- Presses 2.85 mm filament against a toothed bolt by means of a roller.
- Datum: bolt axis, in the filament's middle plane; x toward the roller, y along the bolt, z along the filament.
- Bolt's toothed band: radius 3.5. The roller must not touch it when no filament is in.
- Roller: 608 bearing (8 x 22 x 7) on an 8 x 32 pin that sticks out at both sides, axis at x 16.5, z 0.
- Pivot: M4 screw at x 21, z -24.
- Two springs, 6.2 across, push toward the bolt at z 17, y ±4, with 15 N each, or 21 N with filament in. Their ends sit at x = 22.5.
- Feeder body: flat face at x = 8.5 up to z = 25.
- A latch closes the space at x = 29 and above z = 25. Beside the pivot its side faces stand at y ±8.3.
- 600 a year.

Springs 41 mm from the pivot and a roller at 24 mm give 42 x 41 / 24 = 72 N on the filament.

The lever is a 16 mm wide fork. A slot 7.6 mm wide takes the bearing, and its two cheeks of 4.2 mm hold the pin, whose bore is reamed for a press fit. Bending is greatest beside that bore: 42 N x 17 mm gives about 3 MPa, which printed ABS bears easily. It is printed on its back, so the pull runs along the layers. The lying bore gets a pointed roof.

A nose at the top meets the feeder's face at x = 8.5. That stops the empty roller 2 mm from the teeth, and filament of 2.85 mm then lifts it off the nose. Below the nose the front stands 1 mm back, so only the nose touches. Two pockets 4 mm deep keep the springs in place.

CAD program (CadQuery, mm):

```python
"""Idler lever. Carries the 608 roller; symmetric about the filament, which lies at y = 0."""

import math
import cadquery as cq

ROD = 8
FEED_BLOCK_X = 8.5
FILAMENT = (4.9, -15)
ROLLER_X = 16.5
LEVER_W = 16
PIVOT = (21, -24)
PIVOT_BORE = 4.1
SPRING_X, SPRING_Y, SPRING_Z = (22.5, 38.5), (FILAMENT[1] + 4, FILAMENT[1] - 4), 17
REAMED = 0.03
SIDES = (-1, 1)


def lead_in(d, at, way, size=0.5):
    return cq.Solid.makeCone(d / 2 + size, d / 2 - 0.1, size + 0.1, cq.Vector(*at), cq.Vector(*way))


def teardrop(d, at, length):
    """A bore that lies while it is printed: its roof rises at 45 degrees toward -x."""
    r, k = d / 2, d / 2 / math.sqrt(2)
    roof = r + 0.8
    return (
        cq.Workplane("XZ", origin=at)
        .moveTo(-k, k)
        .lineTo(-roof, 2 * k - roof)
        .lineTo(-roof, roof - 2 * k)
        .lineTo(-k, -k)
        .threePointArc((r, 0), (-k, k))
        .close()
        .extrude(length)
    )


back = PIVOT[0] + 5.5
lever = (
    cq.Workplane("XZ", origin=(0, LEVER_W / 2, 0))
    .polyline([(back, PIVOT[1] - 5), (back, 22), (FEED_BLOCK_X, 22), (FEED_BLOCK_X, 15), (9.5, 14), (9.5, -12), (17, PIVOT[1] - 5)])
    .close()
    .extrude(LEVER_W)
)
lever = lever.cut(
    cq.Workplane(origin=((FEED_BLOCK_X + back) / 2, 0, 0)).box(back - FEED_BLOCK_X, 7.6, 24)
)
lever = lever.cut(teardrop(ROD - REAMED, (ROLLER_X, LEVER_W / 2, 0), LEVER_W))
for k in SIDES:
    lever = lever.cut(cq.Workplane(obj=lead_in(ROD, (ROLLER_X, k * LEVER_W / 2, 0), (0, -k, 0), 0.3)))
lever = lever.cut(
    cq.Workplane("XZ", origin=(0, LEVER_W / 2, 0))
    .center(*PIVOT)
    .circle(PIVOT_BORE / 2)
    .extrude(LEVER_W)
)
lever = lever.cut(
    cq.Workplane("YZ", origin=(SPRING_X[0], 0, SPRING_Z))
    .pushPoints([(y - FILAMENT[1], 0) for y in SPRING_Y])
    .circle(6.6 / 2)
    .extrude(back - SPRING_X[0])
)

result = lever
```
